This wheel is the third of four reductions in a micro servo. A 9-tooth steel pinion, module 0.3, 20°, shifted out by 0.45 modules, drives it from an axis 5.83 mm away; the wheel must turn at 3/10 of the pinion's speed.

It passes 0.134 N m at stall to a coaxial 10-tooth pinion of the same module and shift. That pinion ends in a stub whose teeth are turned down to 3.21 mm across, with a shoulder 1.4 mm above the stub's end. Take the stub's end as z = 0. The driving teeth reach from z −0.4 to 1.5 mm. Other wheels overlap this one below z −0.4 and above z 1.9 mm, and the housing leaves 9.6 mm across.

It turns at up to 320 rpm in grease. Our finest hob is module 0.3. We need 200,000 a year.

The ratio asks for 30 teeth. Unshifted they would measure 9.6 mm over the tips and have no clearance in the housing; shifted in by 0.45 modules, to match the pinion, they measure 9.33 mm.

The tooth force is 134 / 4.5 = 30 N. The wheel is 1.4 mm wide, flush with both ends of the stub, so the load is 30 / (1.4 × 0.3) = 71 MPa, and about 357 MPa with a form factor of 5. Brass yields at about 310 MPa. Tempered 42CrMo4 yields at about 900, so the wheel is turned from tempered bar, broached and hobbed, and needs no heat treatment that would move the hole.

The hole has the stub's own toothed outline, 0.01 mm tight on the diameter. The teeth carry the torque and the press only keeps the wheel up against the shoulder. The disc is plain, without hub or spokes.

The part in build123d (millimetres):

```python
"""Third wheel."""

import math
from collections import namedtuple
from build123d import *

Mesh = namedtuple("Mesh", "module pinion wheel width shift")
MESH_3 = Mesh(0.3, 9, 30, 1.4, 0.45)
MESH_4 = Mesh(0.3, 10, 31, 3.0, 0.45)
TOPPING, PRESSURE_ANGLE = 0.1, 20
BACKLASH = 0.02
PRESS = 0.01


def root_r(module, teeth, shift):
    return module * (teeth / 2 - 1.25 + shift)


def pinion_r(mesh):
    return mesh.module * (mesh.pinion / 2 + 1 + mesh.shift - TOPPING)


def wheel_r(mesh):
    return mesh.module * (mesh.wheel / 2 + 1 - mesh.shift)


def stub_r(mesh):
    """A pinion's teeth are turned down to half their depth where they key its wheel."""
    return pinion_r(mesh) - mesh.module


def toothed(module, teeth, shift, top):
    """Involute teeth out to the radius top, the first on +x."""
    pressure = math.radians(PRESSURE_ANGLE)
    base, root = module * teeth / 2 * math.cos(pressure), root_r(module, teeth, shift)
    thickness = module * (math.pi / 2 + 2 * shift * math.tan(pressure)) - BACKLASH
    foot = base if base > root + module / 10 else root

    def flank(r, side, middle):
        roll = math.acos(min(base / r, 1))
        turn = middle + side * (thickness / (module * teeth) + math.tan(pressure) - pressure - math.tan(roll) + roll)
        return r * math.cos(turn), r * math.sin(turn)

    with BuildSketch() as outline:
        with BuildLine():
            for k in range(teeth):
                middle, following = 2 * math.pi * k / teeth, 2 * math.pi * (k + 1) / teeth
                for side in (-1, 1):
                    ThreePointArc(*(flank(r, side, middle) for r in (foot, (2 * foot + top) / 3, top)))
                    if foot > root:
                        Line(flank(root, side, middle), flank(foot, side, middle))
                RadiusArc(flank(top, -1, middle), flank(top, 1, middle), -top)
                RadiusArc(flank(root, 1, middle), flank(root, -1, following), -root)
        make_face()
    return outline.sketch


def pinion_outline(mesh):
    return toothed(mesh.module, mesh.pinion, mesh.shift, pinion_r(mesh))


def wheel_outline(mesh):
    return toothed(mesh.module, mesh.wheel, -mesh.shift, wheel_r(mesh))


def keyed_hole(mesh):
    with BuildSketch() as hole:
        add(pinion_outline(mesh))
        Circle(stub_r(mesh) - PRESS / 2, mode=Mode.INTERSECT)
    return hole.sketch


mesh = MESH_3
hole = keyed_hole(MESH_4)

with BuildPart() as disc:
    extrude(wheel_outline(mesh), mesh.width)
    extrude(hole, mesh.width, mode=Mode.SUBTRACT)

result = disc.part
```
